Two round openings in the lid of a pool robot blow the cleaned water upward. Each needs a neat lining that covers the cut edge and guides the stream; one design should serve both.

- The lid is 3 thick. At each opening its top is a flat facet, tilted 20° from level; it is 96 across at one and about 89 at the other.
- The hole is 78 across and upright, not square to the facet. Its axis meets the facet at the facet's centre, our datum.
- The floor of the duct beneath lies 42 below that point at the tighter opening.
- About 12.5 m³/h leaves through each.

The lining is fitted from above and stays for life. Hands, sun and chlorinated water reach it. Yearly need: 6,000.

The hole is upright but its rim lies on a slope, so a plain round collar would not sit. This one is an upright sleeve cut off parallel to the facet at both ends, with a flange tilted by the same 20°. It is moulded in ABS, which can be cemented to the lid; how it ages in the sun is to be tested.

- **Sleeve:** a little under 78 outside, so it slides into the hole, and about 2 thick. It reaches 15 below the facet. Its lowest edge is 15 / cos 20° + 38.5 × tan 20° = 30 below the datum, which leaves 12 above the duct's floor.
- **Bore:** at least 73. 12.5 m³/h through it runs at 0.8 m/s.
- **Flange:** 1.2 thick and about 85 across, with a bevelled rim. The tilted cut stretches the hole to 83 along the slope, so the flange laps it by only about 1 there; across the slope it laps by more than 3.

Turned half round, the same piece fits a facet that leans the other way.

The part in CadQuery (millimetres):

```python
"""Outlet. The black sleeve in each opening of the lid; its flange lies on the slanted facet."""

import math
import cadquery as cq

DEEP_DRAFT = 0.6
FLOOR_PLANE = cq.Plane.XY()
OUTLET_D = 78
OUTLET_TILT = 20
OUTLET_DEPTH = 15


def slope(degrees):
    return math.tan(math.radians(degrees))


def peg(d, start, end, draft, plane=FLOOR_PLANE):
    """A round boss or pin, d across at its end and wider by draft toward its start."""
    length = abs(end - start)
    foot = plane.toWorldCoords((0, 0, start))
    way = plane.zDir * math.copysign(1, end - start)
    return cq.Workplane(obj=cq.Solid.makeCone(d / 2 + length * slope(draft), d / 2, length, foot, way))


def outlet_plane(x, z, way):
    lean = math.radians(way * OUTLET_TILT)
    return cq.Plane((x, 0, z), (math.cos(lean), 0, -math.sin(lean)), (math.sin(lean), 0, math.cos(lean)))


facet = outlet_plane(0, 0, 1)
band = (
    cq.Workplane(facet)
    .workplane(offset=-OUTLET_DEPTH)
    .rect(120, 120)
    .extrude(OUTLET_DEPTH + 1)
)
outlet = (
    peg(OUTLET_D - 0.9, 20, -32, DEEP_DRAFT)
    .intersect(band)
    .union(peg(OUTLET_D + 6, 0, 1.2, 20, plane=facet))
    .cut(peg(OUTLET_D - 5, 20, -32, DEEP_DRAFT))
)

result = outlet
```
